Design the flexible toothed sleeve that links the two internal gears of an 80:1 strain wave set: a fixed one with 162 teeth and an output one with 160, both for module 0.4 at 20 degrees, with tips on 63.7 mm and roots on 64.9 mm. Their tooth spaces have straight flanks and narrow, before rounding, from 0.71 mm at the tips to 0.31 mm at the roots in the fixed gear, and from 0.92 to 0.51 mm in the output one. Each gear is 14 mm wide with a 0.5 mm gap between, and stops flush with their outer faces limit the sleeve's travel; inside, two bearing races of 61.3 mm diameter and 9 mm width, with 0.5 mm corner chamfers and centred 6.2 mm either side of the gap's middle, are bent oval by 0.4 mm, and that oval runs round at 2,000 rpm. It carries 55 N m, and 120 N m in an emergency stop, in grease, and 500 are needed a year.

Bending sets the wall, because every point flexes 4,000 times a minute. At 0.645 mm under the teeth, plain bending stays near 70 MPa, and 120 N m adds about 31 MPa of shear.

The sleeve has 160 stub teeth, 0.65 mm deep, with tips on 63.9 mm. They are thinned by 0.16 mm so that the roots can have 0.25 mm radii, where fatigue would start. The sleeve twists between the gears under load, so teeth of even thickness would bear hardest beside the gap. The hobbing therefore takes 0.004 mm off each flank over the middle 18 mm, and as much again over the middle 12, 8 and 4 mm, which makes 0.016 mm at the gap. This lead relief is too fine to draw: the program lists its steps for the hobbing, and draws the teeth as they are at both ends. It is made round from 42CrMo4 tube, hardened to 45 HRC while its wall is still thick, then hobbed with a carbide hob, and ground in the bore and on the tips with the flanks as datum. Quenching after hobbing would move the flanks by more than the 0.006 mm that they have to spare in the gears.

The 61.31 mm bore slides snugly on the races. A 30 degree lead-in at each mouth, with the races' corners, lets the round sleeve start over the lobes. Chamfers of 0.6 mm lead the teeth into the gears. A length of 28 mm leaves 0.25 mm to each stop.

CAD program (FreeCAD, mm):

```python
"""Flexspline. A spring, drawn free: the bearings' two lobes stand 0.4 into its wall, and push its teeth that far outward, into both rings.
Z starts at one end of the sleeve; the middle of the gap between the rings is at Z = 14."""

import math
import FreeCAD as App
import Part
from FreeCAD import Vector

RATIO = 80
FLEX_TEETH = 2 * RATIO
MODULE = 0.4
PRESSURE_ANGLE = 20
SHIFT = -0.5
EDGE = 0.3  # chamfers and lead-ins
LEAD_ANGLE = 30  # to the axis, where a round ring is pushed onto an oval
BEARING_D = 61.3
FLEX_L = 28  # spans both rings
FLEX_PLAY = 0.01  # a snug sliding fit on the outer races
FLEX_BORE = BEARING_D + FLEX_PLAY
FLEX_TIP_D = 63.9
FLEX_ROOT_D = MODULE * (FLEX_TEETH + 2 * SHIFT - 2.5)
FLEX_THINNING = 0.16  # off each tooth: it widens the roots, and the rings' teeth gain as much
FLEX_TIP_R = 0.1
FLEX_ROOT_R = 0.25  # the roots bend twice at each input turn
# Lead relief, to be hobbed: the sleeve twists between the rings, so its flanks fall back toward their gap and bear along their length.
# It is too fine to draw; the teeth are drawn as they are at both ends, which set the backlash.
# It takes 0.004 off each flank at each step; the steps' lengths, about the middle, are 18, 12, 8 and 4
FLEX_CHAMFER = 0.6  # leads the teeth into the rings
FLEX_LEAD = EDGE  # with the race's corner, the round sleeve's mouth takes the lobes with 0.4 a side to spare

Z_AXIS = Vector(0, 0, 1)


def lead_length(size):
    return size / math.tan(math.radians(LEAD_ANGLE))


def flex_flank(diameter):
    """The point of the involute flank at this diameter, for a flexspline tooth on the X axis."""
    pressure = math.radians(PRESSURE_ANGLE)
    here = math.acos(MODULE * FLEX_TEETH * math.cos(pressure) / diameter)
    thickness = math.pi / 2 + 2 * SHIFT * math.tan(pressure) - FLEX_THINNING / MODULE
    half = thickness / FLEX_TEETH + (math.tan(pressure) - pressure) - (math.tan(here) - here)
    return Vector(diameter / 2 * math.cos(half), diameter / 2 * math.sin(half), 0)


def across(point):
    """The point's mirror image in the X axis."""
    return Vector(point.x, -point.y, 0)


def rounding(flank, corner, normal, size):
    """Three points of the arc that rounds the corner between the flank's circle and a straight line with this outward normal.
    It runs from the line to the flank. The size is its radius: positive in a root, negative on a tip."""
    along = Vector(-normal.y, normal.x, 0)
    height = (corner - flank.Center).dot(normal) + size
    reach = math.sqrt((flank.Radius + size) ** 2 - height ** 2)
    centre = flank.Center + normal * height + along * reach
    on_line = centre - normal * size
    on_flank = flank.Center + (centre - flank.Center).normalize() * flank.Radius
    middle = centre + (on_line + on_flank - centre * 2).normalize() * abs(size)
    return [on_line, middle, on_flank]


def toothed_outline(foot, middle, head, teeth, inner_radius, outer_radius):
    """A closed outline from one flank, which runs outward beside the X axis: rounded at both ends, mirrored, and repeated for each tooth."""
    flank = Part.Circle(foot, middle, head)
    half_pitch = math.pi / teeth
    root = rounding(flank, foot, Vector(math.cos(half_pitch), math.sin(half_pitch), 0), inner_radius)
    tip = rounding(flank, head, Vector(1, 0, 0), -outer_radius)
    side = [root, [root[2], middle, tip[2]], tip[::-1]]
    foot, head = root[0], tip[0]
    following = App.Rotation(Z_AXIS, 360 / teeth).multVec(across(foot))

    tooth = [Part.Arc(*[across(point) for point in arc]).toShape() for arc in side]
    tooth.append(Part.makeLine(across(head), head))
    tooth += [Part.Arc(*arc[::-1]).toShape() for arc in side[::-1]]
    tooth.append(Part.makeLine(foot, following))
    edges = [edge.rotated(Vector(0, 0, 0), Z_AXIS, 360 * i / teeth) for i in range(teeth) for edge in tooth]
    return Part.Face(Part.Wire(edges))


flank_points = [flex_flank(d) for d in (FLEX_ROOT_D, (FLEX_ROOT_D + FLEX_TIP_D) / 2, FLEX_TIP_D)]
outline = toothed_outline(*flank_points, FLEX_TEETH, FLEX_ROOT_R, FLEX_TIP_R)

bore, tip, lead = FLEX_BORE / 2, FLEX_TIP_D / 2 + EDGE, lead_length(FLEX_LEAD)
chamfer = FLEX_CHAMFER + EDGE
section = Part.Face(Part.makePolygon([
    Vector(bore, 0, lead),
    Vector(bore + FLEX_LEAD, 0, 0),
    Vector(tip - chamfer, 0, 0),
    Vector(tip, 0, chamfer),
    Vector(tip, 0, FLEX_L - chamfer),
    Vector(tip - chamfer, 0, FLEX_L),
    Vector(bore + FLEX_LEAD, 0, FLEX_L),
    Vector(bore, 0, FLEX_L - lead),
    Vector(bore, 0, lead),
]))
section = section.rotated(Vector(0, 0, 0), Z_AXIS, 180 / FLEX_TEETH)  # the seam lies between two teeth
blank = section.revolve(Vector(0, 0, 0), Z_AXIS, 360)  # round, where the fitted sleeve is oval
sleeve = blank.common(outline.extrude(Vector(0, 0, FLEX_L)))

result = sleeve
Part.show(result)
```
